The front of a bench furnace's base needs a panel that closes a six-sided housing, 300 mm wide at mid-height, 244 mm at top and bottom and 100 mm high, with outside corners of 2.7 mm radius. The panel is TIG-welded to the ends of the housing's steel walls, and the seams are ground flush. It carries a temperature controller with a 48 × 48 mm front to IEC 61554 (cut-out 45 mm square, +0.6/−0) and a snap-in mains switch for 1.2 mm sheet, with a 25 × 31 mm front and a cut-out 22 wide by 28.5 mm high. Mains wiring comes forward along the right wall and the control wiring along the left, fingers press with about 5 N, the room is indoors, and 3,000 panels are needed a year.

The switch's snaps settle the sheet: 1.2 mm, here DC01 steel. The panel is flat, so laser cutting does the outline and both openings in one setting, and no bend limits where they go.

The outline is the housing's own outside shape, so the panel covers the ends of its walls.

The controller's opening is 45.3 mm square, in the middle of its tolerance, with 0.3 mm to spare either way. Its centre lies 52 mm left of the panel's middle and 9 mm above it. The switch sits 65 mm to the right, at mid-height. Each unit is then on the side where its wiring arrives, and about 80 mm of plain panel separates the two fronts.

CAD program (build123d, mm):

```python
"""Front panel."""

from build123d import *

T, BEND_R = 1.2, 1.5  # thickness and inside radius
BASE_W = 300
BASE_FLAT = 244
BASE_H = 100
CONTROLLER_AT, CONTROLLER_CUT = (-52, 9), 45.3  # IEC 61554 cut-out, 45 +0.6/-0
SWITCH_AT, SWITCH_CUT = (65, 0), (22, 28.5)


def base_outline():
    with BuildSketch(mode=Mode.PRIVATE) as outline:
        half = [(BASE_FLAT / 2, -BASE_H / 2), (BASE_W / 2, 0), (BASE_FLAT / 2, BASE_H / 2)]
        Polygon(*half, *[(-x, -y) for x, y in half], align=None)
        fillet(outline.vertices(), BEND_R + T)
    return outline.sketch


with BuildPart() as panel:
    with BuildSketch():
        add(base_outline())
        with Locations(CONTROLLER_AT):
            Rectangle(CONTROLLER_CUT, CONTROLLER_CUT, mode=Mode.SUBTRACT)
        with Locations(SWITCH_AT):
            Rectangle(*SWITCH_CUT, mode=Mode.SUBTRACT)
    extrude(amount=T)

result = panel.part
```
